- Centres an actuator on its valve. Some valves have no recess for it, so it must come out and go back by hand, without tools.
- Datum: the joint face between actuator and valve; up is into the actuator.
- Valve: ISO 5211 F16 recess for a 130 mm spigot, 4 mm high.
- Actuator: a 124 mm counterbore, 5 deep. From 3 deep it widens at 45° to 128 at its floor.
- A shaft end of 100 mm turns inside the ring, and a 118.8 mm collar on the same shaft turns 5 above the face.
- Load: centring only. Four flange screws carry the torque.
- It must not drop out when the actuator is lifted off.
- Outdoors, −20 to 80 °C; 500 a year.

Fitting by hand and holding itself up both point to a springy split ring with a snap edge. Acetal has the spring, and the ring is turned from tube in one chucking, parted off and split.

- Below the face it is 130 across and 4 high, as the valve asks. Above, it is 123.8, which centres it in the counterbore with 0.1 all round.
- A barb stands 0.7 proud at the 45° undercut, so it catches by 0.6. Both of its sides slope, so the ring goes in and out without tools.
- To pass, the ring must shrink by 1.2 in diameter, which closes the split by 3.8. The gap is 6.
- It ends 4.5 above the face, 0.5 below the turning collar. Its 102 bore clears the shaft by 1.

CAD program (CadQuery, mm):

```python
"""Location ring. z = 0 is the valve face; the ring is split, so that fingers can spring it in and out."""

import cadquery as cq

EDGE = 0.5  # edge break on machined pieces
SPIGOT_D, SPIGOT_H = 130, 4  # ISO 5211 F16 spigot on the location ring
COUNTERBORE_D, COUNTERBORE_DEPTH, UNDERCUT = 124, 5, 2  # the ring snaps into a 45 degree undercut
LOCATION_BORE, LOCATION_SEAT, LOCATION_PLAY, LOCATION_BARB, LOCATION_GAP = 102, 4.5, 0.2, 0.7, 6


def barb_outline():
    """The location ring's barb as (r, z): its root, its crest and the end of its lead-in."""
    seat, root = (COUNTERBORE_D - LOCATION_PLAY) / 2, COUNTERBORE_DEPTH - UNDERCUT
    return [(seat, root), (seat + LOCATION_BARB, root + LOCATION_BARB), (seat, LOCATION_SEAT)]


bore, spigot, barb = LOCATION_BORE / 2, SPIGOT_D / 2, barb_outline()
section = [
    (bore, -SPIGOT_H),
    (spigot - EDGE, -SPIGOT_H),
    (spigot, -SPIGOT_H + EDGE),
    (spigot, 0),
    (barb[0][0], 0),
    *barb,
    (bore + EDGE, LOCATION_SEAT),
    (bore, LOCATION_SEAT - EDGE),
]
ring = (
    cq.Workplane("XZ")
    .polyline(section)
    .close()
    .revolve(360, (0, 0, 0), (0, 1, 0))
    .cut(cq.Workplane("XY").box(SPIGOT_D, LOCATION_GAP, SPIGOT_D, centered=(False, True, True)))
)

result = ring
```
